Softens the last millimetre before a sliding carriage meets a metal end stop.
- The stop is a round pin with a flat shoulder 9 mm in diameter. From the shoulder, a nose 5 mm in diameter stands 1.8 mm high.
- The part goes round the nose and is fixed to the shoulder. Unloaded, it may not stand out beyond the shoulder's edge.
- The carriage's flat end must touch it 1 to 1.5 mm before it touches the nose.
- Push: up to 111 N per stop, at homing and jogging speed only.
- Surroundings: 5 to 40 °C, with some guide oil about.
- 6,000 a year are needed.

Guide oil rules out natural rubber, so this is nitrile, compression moulded as a plain ring.

It is 3 mm high, which puts its face 1.2 mm ahead of the 1.8 mm nose. The nose then limits the squeeze to 1.2/3 = 40%, however hard the motor pushes. At 111 N the glued face's 35 mm² would carry 3.2 MPa, and the free face, with 22.5 mm² between its rounded edges, at most 4.9 MPa.

The bore is 5.1 mm at the glued face, a close fit that centres the ring. Both walls lean by 0.1 mm over the height, so the ring leaves its mould easily, and the rim at the free end is rounded by 0.2 mm. The mould parts at the flat 8.4 mm face, which is the one that gets glued, so any flash lies at the shoulder and not where the carriage strikes. A ring as wide as the shoulder, 9 mm, could stand out by 0.05 mm from its play round the nose alone, and flash and moulding tolerance would add to that. At 8.4 mm it has 0.25 mm a side left for flash and tolerance, at the price of 4.9 MPa on the free face instead of 3.7 MPa. The force at full squeeze is to be tested.

The part in CadQuery (millimetres):

```python
"""Damper. A ring round the stopper's nose."""

import cadquery as cq

DAMPER_D = 8.4  # play, flash and tolerance stay within the stopper's 9 mm shoulder
DAMPER_T = 3
NOSE_D = 5
GLUE_GAP = 0.1

hole = (NOSE_D + GLUE_GAP) / 2
profile = (
    cq.Sketch()
    .polygon([
        (hole, 0),
        (DAMPER_D / 2, 0),
        (DAMPER_D / 2 - 0.1, DAMPER_T),
        (hole + 0.1, DAMPER_T),
        (hole, 0),
    ])
    .vertices(">Y")
    .fillet(0.2)
    .reset()
)
damper = cq.Workplane("XZ").placeSketch(profile).revolve(360, (0, 0, 0), (0, 1, 0))

result = damper
```
